This part closes the underside of a drone's front left arm and forms its landing leg. Measured from the hinge axis (x toward the motor, z up from the hinge's underside), the arm is a channel 12.6 mm wide (14.2 mm from x 85 to 100) with its lower edge at z 1.2; it has 3.8 mm bosses for 1.7 mm screws at x 17, 50, 92 and 114, ending at z 3.2 (4.0 at x 50, where a 0.8 mm light board lies between), a round hinge root of 8.5 mm radius, a motor pod of 11 mm radius at x 114, a light lens along the -y edge from x 24 to 75, and a hollow tongue 10 mm wide at x 121 to 128 that reaches down to z -5.5. The ground is at z -44.3, under a 3 mm rubber foot with a 3.4 x 6 mm neck; a 2.4 mm aerial, 28 mm long, stands inside the leg, which takes 80 N lengthwise and 20 N sideways in a bad landing, outdoors, and 50,000 are needed a year.

Cover and leg can be one piece, which saves a joint exactly where landings load it. I mould it in ABS: a 1.2 mm strip with a hollow leg of 1.2 mm wall that tapers to 6.7 x 10.6 mm at the foot, so it leaves the mould easily and has room for the aerial.

The arm's tongue fits inside the top of the leg and takes knocks across the arm, rather than the screws. Knocks toward the hinge load both. At the foot, 80 N on about 33 mm² is 2.4 MPa. Sideways, 20 N at 30 mm on the 8.9 x 11.8 mm section gives about 6 MPa. A knock that drives the foot outward is worse: the tongue stands 0.8 mm clear of the leg's inner wall, so the leg tips on its outer rim and pulls on the screw at x 114. That is 20 N x 45.5 mm / 15.4 mm = 59 N, and 2.9 mm from the screw's axis it bends a section of about 11 x 1.8 mm to some 29 MPa. ABS yields near 40 MPa, so it holds. A knock toward the hinge levers the leg on the tongue's lower end and draws the strip outward: 20 N x 38.8 mm / 8.2 mm = 95 N along the strip, which the screws must hold. The one at x 114 alone would press on its 1 mm seat with 56 MPa, so that hole gives a little until the screw at x 92 takes half, which leaves 28 MPa on each. These are the leg's weakest spots, and the first mouldings should be tried with knocks both ways.

Four wells sink the screw heads and leave 1 mm of plastic under each. The one at x 50 also clamps the light board. Short rails inside the channel walls locate the strip. The edge is cut back along the lens, and two ribs stand behind the lens to hold it in. The strip stops short of the hinge root, which comes down level with the strip's underside. A slot in the leg's end takes the foot's neck.

The model, in FreeCAD:

```python
"""Left leg cover."""

import math

import FreeCAD as App
import Part
from FreeCAD import Vector

WALL, RIB = 1.2, 1.0
BOSS_DRAFT = 0.8
SEAT = 1.0  # plastic under a screw's head
SHELL = dict(clear=1.9, head=3.6)
ARM = 114
ROOT_R = 8.5
ARM_HALF, POD_R, COVER_T = 6.3, 11, 1.2
FRONT_PLAN = [(0, ARM_HALF), (83, ARM_HALF), (85, 7.1), (99.8, 7.1, 1), (101.8, 5.6), (107, 5.6)]
FRONT_BOSSES = (17, 50, 92)
WELL_TOP = 3.2
LENS = (24, 75, 4.3)
LEG_HALF = 6.2
LEG_OUT = 129.4
LEG_LEVELS = [(-41.3, 121.3, 128, 5.3), (-14, 120.1, 129, 5.9), (-7, 119.6, 129.25, 6.05), (-4, 118.9, 129.3, 6.1), (-1.7, 117.8, 129.35, 6.15), (0.2, 116.3, LEG_OUT, LEG_HALF)]  # z, inside, outside, half width
PAD_NECK = (3.4, 6)


def tan(degrees):
    return math.tan(math.radians(degrees))


def outline(points, z=0.0):
    """A closed outline through corners (x, y) or (x, y, radius)."""
    corners = []
    for before, here, after in zip([points[-1], *points], points, [*points[1:], points[0]]):
        p, r = Vector(here[0], here[1], z), here[2] if len(here) > 2 else 0
        if not r:
            corners.append((p,))
            continue
        a, b = ((Vector(q[0], q[1], z) - p).normalize() for q in (before, after))
        half = a.getAngle(b) / 2
        corners.append((p + a * (r / math.tan(half)), p + (a + b).normalize() * (r / math.sin(half) - r), p + b * (r / math.tan(half))))
    edges = []
    for corner, following in zip(corners, [*corners[1:], corners[0]]):
        if len(corner) == 3:
            edges.append(Part.Arc(*corner).toShape())
        edges.append(Part.LineSegment(corner[-1], following[0]).toShape())
    return Part.Wire(edges)


def inset(points, d):
    """The same outline, d further in."""
    turn = math.copysign(1, sum(a[0] * b[1] - a[1] * b[0] for a, b in zip(points, [*points[1:], points[0]])))
    moved = []
    for before, here, after in zip([points[-1], *points], points, [*points[1:], points[0]]):
        a, b = (Vector(q[0] - p[0], q[1] - p[1], 0).normalize() for p, q in ((before, here), (here, after)))
        shift = Vector(-a.y - b.y, a.x + b.x, 0) * (turn * d / (1 + a.dot(b)))
        r = here[2] if len(here) > 2 else 0
        moved.append((here[0] + shift.x, here[1] + shift.y, max(r - d * math.copysign(1, turn * a.cross(b).z), 0.2) if r else 0))
    return moved


def beam(half):
    """A half outline and its image in y = 0."""
    return [*[(p[0], -p[1], *p[2:]) for p in half], *reversed(half)]


def oblong(x0, x1, y0, y1, r=0):
    return [(x0, y0, r), (x1, y0, r), (x1, y1, r), (x0, y1, r)]


def lofted(levels):
    """A solid through outlines, each given with its height."""
    return Part.makeLoft([outline(points, z) for z, points in levels], True, True)


def slab(points, z0, z1):
    """An outline extruded from z0 to z1."""
    return Part.Face(outline(points, z0)).extrude(Vector(0, 0, z1 - z0))


def peg(at, z0, z1, d, draft):
    """A round peg or core pin, d across at z1; it widens toward its root z0."""
    foot = Vector(at[0], at[1], z0)
    height = z1 - z0
    return Part.makeCone(d / 2 + height * tan(draft), d / 2, height, foot) if draft else Part.makeCylinder(d / 2, height, foot)


def wells(places, root, top, screw):
    """The outsides of screw wells, which bear on the mating boss at top."""
    return [peg(at, root, top, screw["head"] + 2 * RIB, BOSS_DRAFT) for at in places]


def well_bores(places, mouth, top, screw):
    """The room for the head and the clearance hole of each well."""
    return [peg(at, mouth, top - SEAT, screw["head"], BOSS_DRAFT).fuse(peg(at, mouth, top + 0.1, screw["clear"], 0)) for at in places]


def along(xs):
    return [(x, 0) for x in xs]


PAD_AT = ((LEG_LEVELS[0][1] + LEG_LEVELS[0][2]) / 2, 0, LEG_LEVELS[0][0])


def pad_neck():
    return oblong(-PAD_NECK[0] / 2, PAD_NECK[0] / 2, -PAD_NECK[1] / 2, PAD_NECK[1] / 2, 1)


def leg_skin(wall=0.0):
    levels = [(z + wall * (k == 0), inset(oblong(x0, x1, -half, half, 1.8), wall)) for k, (z, x0, x1, half) in enumerate(LEG_LEVELS)]
    if wall:
        levels.append((COVER_T + 1, inset(levels[-1][1], -0.01)))
    return lofted(levels)


def cover_plate(plan, places):
    """The strip that closes an arm's channel, with its screw wells and locating rails."""
    plate = lofted([(0, inset(plan, 0.6)), (0.6, inset(plan, 0.05)), (COVER_T, plan)])
    plate = plate.cut(peg((0, 0), -1, 2, 2 * ROOT_R + 0.4, 0))
    rails = [Part.makeBox(x1 - x0, 1, COVER_T + 0.5, Vector(x0, y, 1)) for y in (3.8, -4.8) for x0, x1 in ((17.5, 21.5), (79, 87))]
    return plate.multiFuse(rails + wells(along(places), 1, WELL_TOP, SHELL)).removeSplitter()


def make_left_leg_cover():
    places = (*FRONT_BOSSES, ARM)
    x0, x1, _ = LENS
    cover = cover_plate(beam([(2, ARM_HALF), *FRONT_PLAN[1:]]), places)
    cover = cover.multiFuse([
        Part.makeCone(POD_R - 0.5, POD_R, 0.5, Vector(ARM, 0, 0.2)),
        Part.makeCylinder(POD_R, COVER_T - 0.7, Vector(ARM, 0, 0.7)),
    ]).removeSplitter()
    cover = cover.multiFuse([slab(oblong(ARM + 2, LEG_OUT, -LEG_HALF, LEG_HALF, 1.8), 0.2, COVER_T), leg_skin()]).removeSplitter()
    cover = cover.cut(leg_skin(WALL))
    cover = cover.cut(slab(pad_neck(), -1, WALL + 1).translated(Vector(*PAD_AT)))
    cover = cover.cut(well_bores(along(places), -1, WELL_TOP, SHELL))
    cover = cover.cut(Part.makeBox(x1 - x0, ARM_HALF + 1 - 4.95, 3, Vector(x0, -ARM_HALF - 1, -1)))
    ribs = [Part.makeBox(4, 1, COVER_T + 1.5, Vector(x - 2, -3.75, 1)) for x in (x0 + 5, x1 - 5)]  # ribs behind the lens
    return cover.multiFuse(ribs).removeSplitter()


result = make_left_leg_cover()
Part.show(result)
```
